This part closes the bottom of a valve's actuator box and shares two air lines between its two side frames. Datum is the plane of the frames' feet, at the valve's middle. Each foot has two 4 mm air holes 118 mm out, one 23 mm in front and one 1 mm behind, and M6 threads 15 mm deep at 120 mm out, 11 in front and 24 behind.

Outside the feet, 6 mm skirts, 254 mm apart, reach 18.9 mm down. The right one has 15 mm openings 9 mm below datum, in line with the air holes, for two G1/8 fittings. Covers 2 mm thick stand 72 mm apart and end 18.7 mm down; each needs M3 threads 97.5 mm out and 13.5 down. The box measures 266 x 76 mm outside.

A crossbar stops 2 mm above datum. Air is at 0.49 MPa, bakes reach 150 °C, and 400 are made a year.

Both fittings are on the right, yet each line must feed both frames. Two straight 5 mm holes, gun-drilled 249 mm from the right end, do this. They stop 4.8 mm short of the left end, so there is nothing to plug. Four 4 mm risers lead up to the feet, each with an 8 mm seat, 1.15 mm deep, that squeezes a 1.5 mm O-ring by 23%.

The block is 253.6 x 72 mm, to fit between skirts and covers, and 24 mm high. A 5 mm sole, 266 x 76 mm, runs out under them and closes the box flush.

Four M6 screws come up from below, with heads sunk 7 mm, and clamp the block beside the risers. The covers' M3 threads are only 7 mm deep, so their drillings stop about 2 mm short of the front air line.

It is milled from 6061 and anodised. The aluminium matches the frames, so both grow alike in the bake.

The part in CadQuery (millimetres):

```python
"""Manifold. Z runs up from the sole's underside, so the datum at the frames' feet is at z = 24; the front is at -Y."""

import cadquery as cq

BOX_W = 266
BOX_D = 76
RIM, SOLE = 6, 5  # the frames' skirts beside the covers, and this part's sole below them
COVER_T = 2
CORE_D = BOX_D - 2 * COVER_T
COVER_LOW_SCREW = (97.5, 10.5)
COVER_SCREWS = [(s * COVER_LOW_SCREW[0], COVER_LOW_SCREW[1]) for s in (-1, 1)]
COVER_TAP = 7
CYL_X = 97
OPEN_Y, CLOSE_Y, PORT_Z = -23, 1, 15
PORT_YS = (OPEN_Y, CLOSE_Y)
G18 = 9.728  # ISO 228 G1/8, on a sealing ring
MANIFOLD_H, MANIFOLD_L, PORT_TAP = 24, BOX_W - 2 * RIM - 0.4, 8
MAIN_D = 5
GALLERY_D = 4
GALLERY_X = 21
MAIN_L = MANIFOLD_L / 2 + CYL_X + GALLERY_X + GALLERY_D
RISER_SEAT = (8, 1.15)
RISERS = [(s * (CYL_X + GALLERY_X), y) for s in (1, -1) for y in PORT_YS]
FOOT_SCREWS = [(23, -11), (23, 24)]
PITCH = {3: 0.5, G18: 0.907}
CORE = {3: 2.5, G18: 8.8}
CLEAR = {6: 6.6}
SINK = {6: (11, 7)}


def core_depth(d, depth):
    return depth + 3 * PITCH[d]


def tap(body, d, depth):
    return body.cboreHole(CORE[d], d, depth, core_depth(d, depth))


manifold = (
    cq.Workplane("XY")
    .box(BOX_W, BOX_D, SOLE, centered=(True, True, False))
    .union(cq.Workplane("XY").box(MANIFOLD_L, CORE_D, MANIFOLD_H, centered=(True, True, False)))
)

ports = cq.Workplane("YZ", origin=(MANIFOLD_L / 2, 0, PORT_Z))
port_points = [(y, 0) for y in PORT_YS]
manifold = tap(manifold.copyWorkplane(ports).pushPoints(port_points), G18, PORT_TAP)
manifold = manifold.copyWorkplane(ports).pushPoints(port_points).hole(MAIN_D, MAIN_L)

manifold = (
    manifold.copyWorkplane(cq.Workplane("XY", origin=(0, 0, MANIFOLD_H)))
    .pushPoints(RISERS)
    .cboreHole(GALLERY_D, *RISER_SEAT, MANIFOLD_H - PORT_Z)
)

manifold = (
    manifold.copyWorkplane(cq.Workplane("YX"))
    .pushPoints([(y, s * (CYL_X + x)) for s in (-1, 1) for x, y in FOOT_SCREWS])
    .cboreHole(CLEAR[6], *SINK[6])
)

front = cq.Workplane("XZ", origin=(0, -CORE_D / 2, 0))
rear = cq.Workplane("ZX", origin=(0, CORE_D / 2, 0))
manifold = tap(manifold.copyWorkplane(front).pushPoints(COVER_SCREWS), 3, COVER_TAP)
manifold = tap(manifold.copyWorkplane(rear).pushPoints([(z, x) for x, z in COVER_SCREWS]), 3, COVER_TAP)

result = manifold
```
